Please design the pinion that a geared motor module turns inside a closed gear case. Take z = 0 at the face of the module's output bearing.

- Module: a 29.94 mm pilot stands 1.9 mm proud. In its face are four M4 threads on a 21 mm circle at 30, 150, 210 and 330°, and two hardened 5 mm dowels at 90 and 270° that reach z = 7. The pinion clamps the bearing's inner ring, whose face runs from 31 to 41.5 mm diameter; it mustn't touch the outer ring.
- Mesh: module 1.5, 20°, from z = 5 to 17. One robot has three pinions. One drives 88 teeth at 90 mm centres, the others 20 teeth at 39 mm. The teeth of those gears are thinned by 0.06 mm.
- Room: a 50 mm hole up to z = 3, a 66 mm well above it, a lid at z = 17.5.
- Peak torque is 70 N m, both ways. Centre error and runout together may reach 0.16 mm.

We need 30 a year.

Both centre distances give 32 teeth: (88 + 32) × 0.75 = 90 and (20 + 32) × 0.75 = 39. At 70 N m the teeth carry 70 / 0.024 = 2.9 kN, so I take 16MnCr5, hobbed and case-hardened.

A 40 mm boss bears on the inner ring only. It is smaller than the 44.25 mm root circle, so the hob runs out freely past it. A 34 mm well sinks the M4 heads inside the gear and leaves a 5 mm rim under the teeth. The web under the heads is 8 mm thick, and the dowels reach 5 mm into it, each taking 70 / 0.021 = 3.3 kN from the torque. The teeth also push the pinion sideways with 2.9 / cos 20° = 3.1 kN, and the pilot has play, so without the screws' friction a dowel takes up to 3.3 + 3.1 / 2 = 4.9 kN. That is about 200 MPa on the web, which the steel bears.

Hardening distorts the part. The boss is masked, and afterwards the pinion is held by pins in its teeth while pilot, face and dowel holes are ground true to them. The teeth are thinned by 0.06 mm for play, like their mates', so the mesh bears 0.12 / (2 × tan 20°) = 0.165 mm of centre error and runout before it binds. An 11 mm bore goes through the middle.

The model, in FreeCAD:

```python
"""Drive pinion."""

import FreeCAD as App
import Part
from FreeCAD import Vector
from math import acos, cos, hypot, pi, radians, sin, tan

SLIP = 0.04
LEAD = 0.5  # lead-in chamfer
OVER = 0.02  # a dowel's hole is reamed over size where it slides
CLEAR = {2.5: 2.9, 3: 3.4, 4: 4.5, 5: 5.5, 6: 6.6, 8: 9}
OUT_BEARING = (30, 55, 10)  # crossed roller
HUB_PILOT = 2
OUT_PCD = 21
OUT_ANGLES = (30, 150, 210, 330)
OUT_DOWEL = 5
OUT_DOWEL_ANGLES = (90, 270)
BOSS_D, BOSS_H, WEB = 40, 5, 10  # every link's boss on an output, and where its screw heads bear
TUBE_D = 11
MODULE = 1.5
BACKLASH = 0.06
FLANK = 20
GEAR_LOW = -17.5
GEAR_HIGH = -5.5
DRIVE_Z = 32
Z_AXIS = Vector(0, 0, 1)


def ring(pcd, angles, level):
    return [Vector(pcd / 2 * cos(radians(a)), pcd / 2 * sin(radians(a)), level) for a in angles]


def turn(*corners):
    """Revolves (radius, z) corners about Z; a third number chamfers that corner."""
    points = []
    for k, (r, z, *cut) in enumerate(corners):
        for other in (corners[k - 1], corners[(k + 1) % len(corners)]) if cut else ():
            share = cut[0] / hypot(other[0] - r, other[1] - z)
            points.append(Vector(r + (other[0] - r) * share, 0, z + (other[1] - z) * share))
        if not cut:
            points.append(Vector(r, 0, z))
    profile = Part.Face(Part.makePolygon(points + points[:1]))
    return profile.revolve(Vector(0, 0, 0), Z_AXIS, 360)


def drill(places, d, depth):
    """Cylinders to cut, going up from their places."""
    return [Part.makeCylinder(d / 2, depth, p, Z_AXIS) for p in places]


def tooth_gaps(teeth, low, high, module=MODULE, backlash=BACKLASH, angle=FLANK):
    """Involute gaps; a tooth stands on +x."""
    r = module * teeth / 2
    base, root, tip = r * cos(radians(angle)), r - 1.25 * module, r + module + 0.1
    involute = lambda a: tan(a) - a
    half = lambda q: (pi * module / 2 + backlash) / (2 * r) - involute(radians(angle)) + involute(acos(min(base / q, 1)))
    flank = lambda q, side: Vector(q * cos(half(q)), side * q * sin(half(q)), low)
    foot = max(base, root + 0.3 * module)
    floor = lambda side: Vector(root, side * (flank(foot, 1).y - 0.25 * module), low)
    edges = [
        Part.LineSegment(floor(1), floor(-1)),
        Part.LineSegment(floor(-1), flank(foot, -1)),
        Part.Arc(flank(foot, -1), flank(r, -1), flank(tip, -1)),
        Part.Arc(flank(tip, -1), Vector(tip, 0, low), flank(tip, 1)),
        Part.Arc(flank(tip, 1), flank(r, 1), flank(foot, 1)),
        Part.LineSegment(flank(foot, 1), floor(1)),
    ]
    gap = Part.Face(Part.Wire([e.toShape() for e in edges])).extrude(Vector(0, 0, high - low))
    return [gap.rotated(Vector(0, 0, 0), Z_AXIS, (k + 0.5) * 360 / teeth) for k in range(teeth)]


def output_boss(stock=0):
    """Corners of the boss with which a turned link sits on a module's output."""
    pilot, r = OUT_BEARING[0] / 2 - stock, (BOSS_D - SLIP) / 2
    return [(TUBE_D / 2, HUB_PILOT), (pilot, HUB_PILOT), (pilot, -stock, LEAD + 2 * stock), (r, -stock, LEAD + stock), (r, BOSS_H)]


def output_holes(stock=0):
    screws = drill(ring(OUT_PCD, OUT_ANGLES, -stock), CLEAR[4], WEB + stock)
    dowels = drill(ring(OUT_PCD, OUT_DOWEL_ANGLES, -stock), OUT_DOWEL + (-2 * stock if stock else OVER), WEB + stock)
    return screws + dowels


teeth = True
stock = 0

tip, top = MODULE * (DRIVE_Z / 2 + 1), BOSS_H + GEAR_HIGH - GEAR_LOW
gear = turn(*output_boss(stock), (tip, BOSS_H), (tip, top), (tip - 8.5, top, LEAD), (tip - 8.5, WEB, 1), (TUBE_D / 2, WEB))
# half a pitch round, so that the seam falls in a gap and splits no tooth
gear = gear.rotated(Vector(0, 0, 0), Z_AXIS, 180 / DRIVE_Z)
gear = gear.cut(output_holes(stock))
if teeth:
    gear = gear.cut(tooth_gaps(DRIVE_Z, BOSS_H, top))

result = gear
Part.show(result)
```
